This is the suction chamber of a gripper that lifts a 1,200 mm row of wooden blocks, up to 15 kg, some of them missing at times. Datum: the chamber's middle, seen from above.

Below it is a foam pad, 1,300 x 80 mm, with 32 slots at 40 mm pitch, centred; each slot needs suction. Above, two hangers hold it 175 mm left and 370 right. A hose block sits on top with two 20 mm passages 544 left, 12 mm either side of the centre line, and an 8 mm blow-off passage 615 left, 12 mm off the line, on the lower side in this view. A vacuum switch has two G1/8 stems, 192 and 238 right. The hangers and the hose block are screwed to 10 mm pads welded on the chamber's top, so no screw of theirs opens it.

The ejector draws 1,400 l/min unthrottled; we want 20 kPa even with slots uncovered, and it may reach 60. The bar is pressed onto the row with 440 N. It hangs at the end of a long arm. Twelve a year.

A long, straight, airtight box is what stock tube already is. I saw 1,300 mm of 80 x 40 x 4 tube in 6063; it matches the pad's width and its ends can be welded shut.

Uncovered slots must not spoil the vacuum, so each slot gets one port of only 1.5 mm. All 32 open have 56.5 mm². At 20 kPa air enters at 183 m/s, and with a flow factor of 0.65 that is about 400 l/min, well below what the ejector draws. Holes twice as wide would let in 1,600 l/min, more than it can draw.

The longest overhang is 475 mm, from the left hanger to the end. 440 N spread over the bar's length bends its end by about 0.3 mm, which the foam takes up. At 60 kPa the 72 mm wide wall sees some 10 MPa.

The top has the two 20 mm passages, the 8 mm one and two G1/8 threads. They are made after welding, so heat can't distort them.

The part in build123d (millimetres):

```python
"""Vacuum bar.

It runs along z, from the brief's left to its right, with z = 0 at the chamber's middle.
y is up from the underside, and x = 0 is the centre line, with +x the upper side in the view from above.
BAR_X, VACUUM_SWITCH_X and MANIFOLD_X are places along the whole machine; BAR_X is the chamber's middle.
"""

from build123d import *

VACUUM_SWITCH_X = -1025
FORK = 23
BAR_X = -1240
BAR_L = 1300
BAR_W = 80
BAR_H = 40
BAR_T = 4
BAR_R = 5
PORTS, PORT_PITCH, PORT_D = 32, 40, 1.5  # each port is a restrictor
MANIFOLD_X = -1811
HOSE_PORTS, RISER_X, RISER_D = [(-12, 17), (12, 43)], 27, 20
BLOW_AT = (-44, -12)
BLOW_D = 8
G18 = 9.73
X, Y, Z = Vector(1, 0, 0), Vector(0, 1, 0), Vector(0, 0, 1)
UNDER = (Align.CENTER, Align.CENTER, Align.MAX)


def face(x, y, z, up=Z, along=None):
    """The plane through a point that looks toward up."""
    return Plane((x, y, z), x_dir=(Y if abs(up.X) > 0.9 else X) if along is None else along, z_dir=up)


def drill(plane, spots, d, depth):
    with Locations(*[plane.location * Pos(*spot) for spot in spots]):
        Cylinder(d / 2, depth, align=UNDER, mode=Mode.SUBTRACT)


RISERS = [(RISER_X, y) for y, z in HOSE_PORTS]

roof, manifold = face(0, BAR_H, -BAR_X, Y, Z), face(0, BAR_H, MANIFOLD_X - BAR_X, Y, Z)
with BuildPart() as part:
    with BuildSketch():
        with Locations((0, BAR_H / 2)):
            RectangleRounded(BAR_W, BAR_H, BAR_R)
            RectangleRounded(BAR_W - 2 * BAR_T, BAR_H - 2 * BAR_T, BAR_R - BAR_T, mode=Mode.SUBTRACT)
    extrude(amount=BAR_L / 2, both=True)
    drill(face(0, 0, 0, -Y, Z), [((k - (PORTS - 1) / 2) * PORT_PITCH, 0) for k in range(PORTS)], PORT_D, BAR_T)
    drill(roof, [(VACUUM_SWITCH_X + s * FORK, 0) for s in (-1, 1)], G18, BAR_T)
    drill(manifold, RISERS, RISER_D, BAR_T)
    drill(manifold, [BLOW_AT], BLOW_D, BAR_T)

result = part.part
```
